This housing hangs a small vibrating motor under a litter chute on a beach robot.

- Datum: the motor's upright axis.
- Above: four bosses on the chute at 40 × 70 mm centres, for 3.5 mm self-tapping screws that enter 10 mm.
- Motor: 36 mm across, 61 mm high, shaft down. Its lower face has a 13 mm boss and two M3 threads 25 mm apart, across the robot. It needs air, and its lead must get out.
- On the shaft an off-centre weight sweeps an 11 mm radius, from 11 to 21 mm below the motor's face. Its set screw sits 16 mm below that face and is reached from the side.
- A flat cover shuts the bottom, with two screws on the same 40 × 70 mm pattern.
- It hangs through a 56 × 86 mm opening without touching; 150 mm are free below the bosses.
- About 10 N of shaking at 75 Hz. No finger may reach the weight. Two a year.

I sinter it from PA12, which takes vibration without cracking as a brittle print would and allows windows on all sides. It measures 50 × 80 × 120 mm, so 3 mm stay free all round in the opening.

The four screws decide the structure. Each corner is a solid column 10 mm square, centred on the 40 × 70 mm pattern and bored 2.7 mm for the self-tapping screws. Between the columns the walls are only 3 mm.

A 4 mm shelf carries the motor, its top 36 mm above the bottom edge. It has a 13.4 mm hole for the boss and two for the M3 screws. The weight turns below, in its own compartment.

Three rows of tall windows above the shelf cool the motor and pass its lead. The lowest row is only 7 mm high and level with the set screw: a hex key goes in. The weight turns only 14 mm behind these slots, though, where ISO 13857 asks for 20 mm, and for 40 mm where children can reach, as on a beach. Even a 6 mm slot would need 20 mm for a child's finger, so they must shrink to 4 mm, with 1.5 mm corners, before the part is made; the 1.5 mm key still goes in. Two diagonal columns are bored from below for the cover.

The model, in build123d:

```python
"""Shaker cage."""

from build123d import *

CLEAR = {3: 3.4, 4: 4.5, 5: 5.5, 6: 6.6, 8: 9}
CAGE = (50, 80, 120)
CAGE_SCREWS = (40, 70)
SHELF_Z = 36
SHAKER_SCREWS = 25
FROM_BASE = (Align.CENTER, Align.CENTER, Align.MIN)


def span(pair):
    return pair[1] - pair[0]


def middle(pair):
    return (pair[0] + pair[1]) / 2


def corners(size):
    return [(i * size[0] / 2, j * size[1] / 2) for i in (-1, 1) for j in (-1, 1)]


def rod(d, z0, z1, *points, mode=Mode.ADD):
    """Upright cylinders in the open part."""
    with Locations(*[(x, y, z0) for x, y in points or [(0, 0)]]):
        Cylinder(d / 2, z1 - z0, align=FROM_BASE, mode=mode)


def block(xs, ys, zs, mode=Mode.ADD):
    with Locations((middle(xs), middle(ys), middle(zs))):
        Box(abs(span(xs)), abs(span(ys)), abs(span(zs)), mode=mode)


COVER_SCREWS = corners(CAGE_SCREWS)[::3]

length, width, height = CAGE
with BuildPart() as cage:
    with BuildSketch():
        RectangleRounded(length, width, 5)
    extrude(amount=height)
    for z0, z1 in ((0, SHELF_Z - 4), (SHELF_Z, height)):
        block((3 - length / 2, length / 2 - 3), (10 - width / 2, width / 2 - 10), (z0, z1), Mode.SUBTRACT)
        block((10 - length / 2, length / 2 - 10), (3 - width / 2, width / 2 - 3), (z0, z1), Mode.SUBTRACT)
    for face, across, columns in ((Plane.YZ, width, 3), (Plane.XZ, length, 2)):
        with BuildSketch(face):
            for z, high in ((20, 7), (52, 18), (78, 18), (103, 18)):
                with Locations((0, z)):
                    with GridLocations((across - 16) / columns, 0, columns, 1):
                        RectangleRounded((across - 16) / columns - 5, high, 3)
        extrude(amount=width, both=True, mode=Mode.SUBTRACT)
    rod(13.4, 0, SHELF_Z, mode=Mode.SUBTRACT)
    rod(CLEAR[3], 0, SHELF_Z, (0, -SHAKER_SCREWS / 2), (0, SHAKER_SCREWS / 2), mode=Mode.SUBTRACT)
    rod(2.7, height - 13, height, *corners(CAGE_SCREWS), mode=Mode.SUBTRACT)
    rod(2.7, 0, 13, *COVER_SCREWS, mode=Mode.SUBTRACT)

result = cage.part
```
